- Anchors the jack screw that tightens a robot's rubber track by pushing the front idler's axle forward.
- Sits on the outer face of an 8 mm frame plate, which has two 6.6 mm holes, 32 mm apart, one above the other.
- The jack screw is an M8 x 100, threaded all along. Its axis runs 8 mm off the plate, midway between the holes and square to their line.
- The screw must stay where it is set; there is room for a lock nut behind.
- Thrust on the screw: 2,200 N at rated pull astern.
- In its running position the idler's rim ends 13 mm ahead of the line of holes. The idler's inner face runs 15 mm off the plate, and the idler slides back up to 25 mm from there to slacken the track.
- Mud and water; adjusted in the workshop a few times a year. Quantity: 240 yearly.

Nothing here needs more than a piece of flat bar: S235, 20 x 48 x 14 mm, sawn, milled, drilled, tapped and zinc plated.

The M8 thread runs through the full 20 mm, two and a half diameters, so 2,200 N is a light load on it. The flat rear face takes the lock nut. At 14 mm high, the block keeps 2 mm of steel over the screw.

Thrust 8 mm off the plate tries to tip the block: 2,200 × 8 = 17.6 N m. The two screws stand 10 mm from the edge it would tip on, so they share 1.8 kN. Two M6 threads carry that easily. They go right through the block, and the screws come from behind the plate.

The 20 mm length also leaves 3 mm to the idler's rim in its running position. Slid back 25 mm, though, the rim passes 22 mm over the block, and the full 15 mm of the bar would leave it no gap: the two would rub or jam. So the bar has 1 mm milled off its outer face, which gives the rim 1 mm of gap.

The model, in CadQuery:

```python
"""Tension block. The frame plate's outer face is z = 0 and z points away from it; x runs along the jack screw, and y is upright on the robot."""

import cadquery as cq

JACK_Y = 8
JACK_BLOCK = (20, 48, 14)  # the idler's rim passes over it, 15 off the plate
JACK_SCREWS = 32

result = (
    cq.Workplane("XY")
    .box(*JACK_BLOCK, centered=(True, True, False))
    .faces(">Z")
    .workplane(origin=(0, 0, 0))
    .rarray(1, JACK_SCREWS, 1, 2)
    .hole(6)
    .faces(">X")
    .workplane(origin=(0, 0, JACK_Y))
    .hole(8)
)
```
